- The single point from which a 38 kg sewer crawler hangs, nose down, on its way through the shaft.
- It stands on the rear face of the deck's end tube, 20 × 20 × 1.5 stainless 304, at mid-width. That face is the datum.
- The hoist's hook is 16 mm thick.
- The rear tyres reach 30.5 mm behind the datum, and the hook must work clear of them.
- Worst pull: 1,500 N straight back, allowing for a snatch. While the crawler is tipped up from the floor, half of that acts upward.
- Wet, dirty service; coated with the frame. 12 a year.

A flat plate standing upright carries both pulls in its own plane, so I cut it from 6 mm 304 by laser and weld it to the tube. A 20 mm hole lets the 16 mm hook in with room to turn. Its centre lies 30 mm behind the tube, and the round head of 36 mm ends 17.5 mm behind the tyres.

The foot is 20 mm wide, the tube's full height, so its ends stand over the tube's top and bottom walls and do not dent the 1.5 mm face.

Beside the hole 2 × 8 × 6 mm carries 1,500 N at 16 MPa. Tipping is worse: 750 N × 30 mm over 400 mm³ gives 56 MPa at the weld, still low for 304. Tumbling rounds the cut edges, which helps the coat to hold.

The model, in build123d:

```python
"""Sling lug, drawn flat. The origin is the hole's centre; y points backward, and the foot meets the tube's rear face at y = -30."""

from functools import cache
from build123d import *

TUBE = 20
FLAT_T = 6
LUG_D = 36
LUG_HOLE = 20
SLING_LUG_H = 30  # at the rear, in line with the centre of mass: on it the crawler goes down a shaft nose first


def lug(width, height):
    with BuildPart() as plate:
        with BuildSketch():
            Rectangle(width, height, align=(Align.CENTER, Align.MAX))
            Circle(LUG_D / 2)
            Circle(LUG_HOLE / 2, mode=Mode.SUBTRACT)
        extrude(amount=FLAT_T)
    return plate.part


@cache
def make_sling_lug():
    return lug(TUBE, SLING_LUG_H)


result = make_sling_lug()
```
